Design the vertical shaft that joins a drone's driven gear, below, to its propeller hub, above. Heights are in mm from the pod's underside.

- 2.1: floor of the pod; nothing may touch it
- 3 to 7.8: the plastic gear, with a 2.02 bore, which is pressed on from above and must stop at 3
- 7.8 to 10.3 and 15.6 to 18.1: two bearings with 2 mm bores, through which the shaft is pushed from below by hand
- 18.2 to 24.4: the hub, with a 2.04 bore. Above 21.8 the bore has a flat, 0.73 from the axis.
- 22.8: a 1.2 screw crosses the hub and shaft, square to that flat

The shaft carries 10.6 mN m and 1.2 N of upward thrust at up to 8,400 rpm. It works outdoors, in grease at its lower end. The need is 400,000 a year.

At 400,000 a year, turning each shaft from bar wastes time and metal. I head it from stainless wire, which also stands damp grass.

The head, 3.2 mm across and 0.6 mm high, stops the gear and leaves 0.3 mm above the floor in flight. At rest the hub sinks 0.12 mm onto the upper bearing and the shaft with it, which still leaves 0.18 mm. The gear's seat is a knurl, 2.1 mm over its crests, so a 2.02 mm plastic bore grips it by 0.08 mm. Above it the shaft is ground to 1.99 mm, which slips through both bearings by hand.

A flat, 0.7 mm from the axis, starts at 21.2 mm, below the hub's own flat. It turns the hub to the one position in which the 1.25 mm cross hole lines up with the screw.

That hole leaves about 0.8 mm² of steel. With 1.2 N of thrust the stress is under 2 MPa. The torque counts for more: the steel stands in two strips whose centres lie 0.78 mm from the axis, so 10.6 mN m puts 6.8 N across each, a mean shear of 17 MPa. Even soft stainless wire yields in shear only above 100 MPa, which leaves room for the peak at the hole's edge. Small chamfers on both ends help assembly.

CAD program (build123d, mm):

```python
"""Rotor shaft. The gear is pressed on a knurl down to the head. The ground journal slips through both bearings; a flat clocks the hub to the hole of its screw."""

import math
from build123d import *

LEAD_IN = 0.3
SHAFT_D, SHAFT_SLIP, SHAFT_TOP, SHAFT_HEAD, SHAFT_FLAT = 2, 0.01, 24.3, (3.2, 0.6), (0.7, 21.2)  # the flat's distance from the axis, and its foot
GEAR_SEAT, GEAR_HUB, GEAR_NOSE = 2.1, (3, 7.8), 0.5
CROSS_Z = 22.8
CROSS_D = 1.2
BOTTOM = (Align.CENTER, Align.CENTER, Align.MIN)


def post(x, y, z0, z1, d, lean=0.0):
    """A round boss or hole, d across at z0, which narrows by lean degrees toward z1."""
    high = abs(z1 - z0)
    with BuildPart(Plane((x, y, z0), x_dir=(1, 0, 0), z_dir=(0, 0, z1 - z0))) as part:
        if lean:
            Cone(d / 2, d / 2 - high * math.tan(math.radians(lean)), high, align=BOTTOM)
        else:
            Cylinder(d / 2, high, align=BOTTOM)
    return part.part


def peg(x, y, z0, z1, d, lean=0.0, lead=LEAD_IN):
    """A post with a lead-in at z1."""
    with BuildPart() as part:
        add(post(x, y, z0, z1, d, lean))
        chamfer(part.edges().filter_by(GeomType.CIRCLE).sort_by(Axis.Z)[-1 if z1 > z0 else 0], lead)
    return part.part


def block(x0, x1, y0, y1, z0, z1, lean=0.0):
    """A rib or pocket with these sizes at z0, drafted toward z1."""
    grow = abs(z1 - z0) * math.tan(math.radians(lean))
    with BuildPart() as part:
        for z, less in ((z0, 0), (z1, grow)):
            with BuildSketch(Plane.XY.offset(z)):
                with Locations(((x0 + x1) / 2, (y0 + y1) / 2)):
                    Rectangle(abs(x1 - x0) - 2 * less, abs(y1 - y0) - 2 * less)
        loft(ruled=True)
    return part.part


# The knurl is rolled on the header and is drawn plain, over its crests
(head_d, head_h), (flat, foot), low = SHAFT_HEAD, SHAFT_FLAT, GEAR_HUB[0]
with BuildPart() as part:
    add([peg(0, 0, low, low - head_h, head_d, lead=0.2), post(0, 0, low, GEAR_HUB[1] - GEAR_NOSE, GEAR_SEAT), peg(0, 0, low, SHAFT_TOP, SHAFT_D - SHAFT_SLIP, lead=0.2)])
    add(block(-SHAFT_D, SHAFT_D, -SHAFT_D, -flat, foot, SHAFT_TOP), mode=Mode.SUBTRACT)
    with Locations(Plane.XZ.offset(-SHAFT_D) * Pos(0, CROSS_Z)):
        Cylinder((CROSS_D + 0.05) / 2, 2 * SHAFT_D, align=BOTTOM, mode=Mode.SUBTRACT)

result = part.part
```
